Under a travelling stainless trolley plate hangs a drive pinion, 64 mm across its teeth, that must be shielded from cables and fingers on every side but the one where it meets its rack. Taking the pinion's axis and the plate's underside as datum, the pinion's end screw reaches 32 mm down, and four countersunk gearbox screws in the plate reach 30.4 mm from the axis, lengthwise and crosswise. The rack's teeth begin 28 mm to one side; its support begins 25 mm to that side, from 23 mm down. Screw heads on the floor beneath are 49 mm down. The guard travels with the trolley and carries no load; 20 are needed a year in a dust-free workshop.

Three sides need covering and the fourth must stay open, which makes a U: one strip of 4 mm sheet with two bends. It is 304 like the trolley, so it can be welded straight to the plate and needs no paint that could flake.

The inner faces are 36 mm from the axis. That leaves 4 mm round the teeth and clears the gearbox screws. The legs run 21 mm past the axis toward the rack, so they cover the pinion's flanks and still pass 4 mm from the rack's support and 7 mm from its teeth.

The guard is 44 mm high. It ends 12 mm below the pinion's end screw and 5 mm above the screw heads on the floor.

CAD program (build123d, mm):

```python
"""Pinion guard. Hangs under the trolley, open toward the rack, which lies toward +y.
The pinion's axis is at x = 215, y = 80, and the trolley plate's underside at z = 256."""

from build123d import *

FLOOR_Z = 203
SHIM = 1                                            # under the trolley plate, as drawn; its true thickness is chosen at assembly
BEARER_TOP = 216
SEAT_DEEP = 1
GUIDE_HIGH = 40
REACH_RAIL_Z = BEARER_TOP - SEAT_DEEP
TROLLEY_T = 12
TROLLEY_Z = REACH_RAIL_Z + GUIDE_HIGH + SHIM + TROLLEY_T
PINION_AT = (215, 80)
PINION_D = 60
MODULE = 2
WALL_T = 4


def outline(*points, mode=Mode.ADD):
    Polygon(*points, align=None, mode=mode)


def round_off(r, *corners):
    fillet([vertices().sort_by_distance((*c, 0))[0] for c in corners], r)


def bent(t, *points, r=None):
    """Section of bent sheet: the points run along one face, the metal lies to their left, the inner radius is r, or t."""
    face = [Vector(p) for p in points]
    left = [(b - a).normalized().rotate(Axis.Z, 90) for a, b in zip(face, face[1:])]
    mitres = [left[0], *((a + b) / (1 + a.dot(b)) for a, b in zip(left, left[1:])), left[-1]]
    back = [p + m * t for p, m in zip(face, mitres)]
    outline(*[(p.X, p.Y) for p in face + back[::-1]])
    for p, q, a, b in zip(face[1:], back[1:], left, left[1:]):
        outer, inner = (p, q) if a.cross(b).Z > 0 else (q, p)
        round_off((r or t) + t, (outer.X, outer.Y))
        round_off(r or t, (inner.X, inner.Y))


(x, y), r = PINION_AT, PINION_D / 2 + MODULE + 4 + WALL_T
with BuildPart() as p:
    with BuildSketch(Plane.XY.offset(FLOOR_Z + 9)):
        bent(WALL_T, (x - r, y + 21), (x - r, y - r), (x + r, y - r), (x + r, y + 21))
    extrude(amount=TROLLEY_Z - TROLLEY_T - FLOOR_Z - 9)

result = p.part
```
